A servo motor's stator core is built from thin sheets, and this is the sheet. All sizes are about the shaft's axis.

1. The core is 91 mm long and sits in an aluminium housing bored to 164 mm JS7. It is held by the housing's grip alone, at 75 N m and up to 110 °C.
2. An eight-pole rotor, 96.6 mm over its band, turns inside at up to 4,000 rpm, so the field alternates at up to 267 Hz.
3. Twelve coils, one round each tooth, have 88 turns of 1.0 mm wire. A winding needle 2.3 mm wide lays them from the bore.
4. The sheets must line up in the stack, and the stack must be held at a known angle while it goes into the housing.
5. 1,560,000 a year.

At 267 Hz eddy currents matter, so the sheet is 0.35 mm M270-35A; 260 of them make 91 mm. Over a million and a half a year justify a progressive die.

The outside is 164.3 mm. That gives 0.3 mm of grip cold, of which the warm aluminium gives back 0.17 at 110 °C. The bore of 98 mm leaves 0.7 mm of air.

Twelve teeth have parallel flanks 14.5 mm apart, so the flux density stays even along them. The fluxes of neighbouring teeth are a third of a period apart, so the ring behind the slots carries up to 1/√3 of a tooth's flux, which 8.4 mm would match. It is 9.15 mm deep behind the middle of a slot but 8.4 mm at the slot's corners, so it just matches, with nothing to spare. The slot mouths are 3 mm wide and pass the needle with 0.35 mm on each side. Four half-round notches of 2 mm radius in the rim line the sheets up and set the angle of the stack. They lie behind teeth, away from the narrow ring behind the slots.

CAD program (FreeCAD, mm):

```python
"""Stator lamination."""

import math
import FreeCAD as App
import Part
from FreeCAD import Vector

SHEET_T = 0.35
STATOR_D = 164
STATOR_GRIP = 0.3  # shrink fit: the aluminium outgrows the steel by 0.17 at 110 C, and by 0.3 only at 180 C
STACK_NOTCH = 4
STATOR_BORE = 98
SLOTS = 12
HALF_PITCH = 180 / SLOTS
TOOTH_W = 14.5
SLOT_TOP = 51.5
SLOT_FLOOR = 73
SLOT_R = 1.4
SLOT_MOUTH = 3  # passes the winding needle, which is 2.3 wide


def tan(angle):
    return math.tan(math.radians(angle))


def turned(shape, angle):
    return shape.rotated(Vector(0, 0, 0), Vector(0, 0, 1), angle)


TOOTH_ANGLES = [HALF_PITCH * (2 * k + 1) for k in range(SLOTS)]


def slot_half_width(distance):
    return distance * tan(HALF_PITCH) - TOOTH_W / 2 / math.cos(math.radians(HALF_PITCH))


def slot_cutter():
    """A slot on the x axis, between two teeth with parallel flanks."""
    top, floor = slot_half_width(SLOT_TOP), slot_half_width(SLOT_FLOOR)
    outline = Part.makePolygon([
        Vector(SLOT_TOP, -top, 0),
        Vector(SLOT_FLOOR, -floor, 0),
        Vector(SLOT_FLOOR, floor, 0),
        Vector(SLOT_TOP, top, 0),
        Vector(SLOT_TOP, -top, 0),
    ])
    slot = Part.Face(outline).extrude(Vector(0, 0, SHEET_T))
    corners = [e for e in slot.Edges if abs(e.CenterOfMass.z - SHEET_T / 2) < 1e-4]
    return slot.makeFillet(SLOT_R, corners)


def slotted_ring(outside, bore):
    # the seam of the rim lies in a stack notch
    ring = turned(Part.makeCylinder(outside / 2, SHEET_T), TOOTH_ANGLES[0])
    ring = ring.cut(Part.makeCylinder(bore / 2, SHEET_T))
    slot = slot_cutter()
    mouth_l = 2 * SLOT_MOUTH + 2
    mouth = Part.makeBox(mouth_l, SLOT_MOUTH, SHEET_T, Vector(SLOT_TOP - mouth_l / 2, -SLOT_MOUTH / 2, 0))
    angles = [2 * HALF_PITCH * k for k in range(SLOTS)]
    ring = ring.cut([turned(slot, a) for a in angles])
    return ring.cut([turned(mouth, a) for a in angles])


sheet = slotted_ring(STATOR_D + STATOR_GRIP, STATOR_BORE)
notch = Part.makeCylinder(STACK_NOTCH / 2, SHEET_T, Vector(STATOR_D / 2, 0, 0))
# aligns the sheets, and clocks the stack in the fixture that lowers it into the housing
sheet = sheet.cut([turned(notch, a) for a in TOOTH_ANGLES[::3]])

result = sheet.removeSplitter()
Part.show(result)
```
